On the back of a battery case sits a power socket for the next case's plug. It needs a guard. Datum: x and z on the rear panel, distances outward from its face.

- The socket fills x 123 to 165, z 41 to 89, and stands 21.8 mm out; a narrow spine at the same height runs on to x 180. It has M3 inserts facing outward at x 155 and 175.5, z 65.
- The plug comes in from the low-x side and seats at x 112. A rib on it, 3 mm wide at z 65, reaches 24.3 mm out and extends to x 118.
- Three wires enter the panel at x 180, z 49.5 to 80.5, and must be covered.
- The panel offers an M3 thread at (206.5, 65).
- Free room: z 30 to 100, up to x 214, 30 mm out.
- Exposed metal must be earthed to the panel.
- 4,000 a year, for indoor racks.

A folded box of 1.2 mm DC01, turret punched and powder coated, covers the socket and wires and stays open toward the plug.

It spans x 112 to 197 and z 39 to 91, which leaves 0.8 mm above and below the socket. Its outer wall lies directly on the socket, 23 mm out, so two screws into the inserts hold it there. The plug's rib would hit that wall, so a notch 7 mm deep and 16 mm wide lets it pass.

The far end folds down to the panel and out into a foot with a single M3 hole. The land around that hole stays free of powder, so a toothed washer can earth the shroud. The outer wall has one further 3.4 mm hole beside the screws.

CAD program (CadQuery, mm):

```python
"""Shroud."""

import cadquery as cq

WIDTH = 432
HEIGHT = 130
T = 1.2
MID = HEIGHT / 2
INNER = WIDTH / 2 - T  # inside face of a side panel
FLAT = INNER - 2 * T  # where the bend of a side flange begins
M3_CLEAR = 3.4
SHROUD_X, SHROUD_H, SHROUD_OUT, SHROUD_FOOT = (112, 197), 52, 23, 206.5
CHAIN_WIRE_X = 180
SHROUD_SCREW_X = (155, 175.5)

SHROUD_SCREWS = [(x, MID) for x in SHROUD_SCREW_X]


def block(x, y, z):
    """A box between the given limits."""
    return cq.Workplane("XY", origin=(x[0], y[0], z[0])).box(
        x[1] - x[0], y[1] - y[0], z[1] - z[0], centered=False
    )


def corners(*points):
    """Selects the upright edges through the given points."""
    a, b = [cq.selectors.NearestToPointSelector((x, y, MID)) for x, y in points]
    return a + b


bottom, top = MID - SHROUD_H / 2, MID + SHROUD_H / 2
end = SHROUD_X[1]

# U-shaped channel, folded at radius T
span = (SHROUD_X[0], end - 2 * T)
channel = (
    block(span, (-SHROUD_OUT, 0), (bottom, top))
    .edges("|X and <Y")
    .fillet(2 * T)
    .cut(
        block(span, (T - SHROUD_OUT, 0), (bottom + T, top - T))
        .edges("|X and <Y")
        .fillet(T)
    )
)

# End wall with its foot
foot = (
    cq.Workplane("XY", origin=(0, 0, bottom + 2 * T))
    .polyline(
        [
            (CHAIN_WIRE_X, -SHROUD_OUT),
            (end, -SHROUD_OUT),
            (end, -T),
            (FLAT, -T),
            (FLAT, 0),
            (end - T, 0),
            (end - T, T - SHROUD_OUT),
            (CHAIN_WIRE_X, T - SHROUD_OUT),
        ]
    )
    .close()
    .extrude(SHROUD_H - 4 * T)
    .edges(corners((end, -SHROUD_OUT), (end - T, 0)))
    .fillet(2 * T)
    .edges(corners((end - T, T - SHROUD_OUT), (end, -T)))
    .fillet(T)
)

holes = (
    cq.Workplane("XZ")
    .pushPoints(SHROUD_SCREWS + [(SHROUD_SCREW_X[1], MID + 11), (SHROUD_FOOT, MID)])
    .circle(M3_CLEAR / 2)
    .extrude(SHROUD_OUT)
)

shroud = (
    channel.union(foot)
    .cut(block((SHROUD_X[0], SHROUD_X[0] + 7), (-SHROUD_OUT, T - SHROUD_OUT), (MID - 8, MID + 8)))  # takes the rib on the plug's grip
    .cut(holes)
)

result = shroud
```
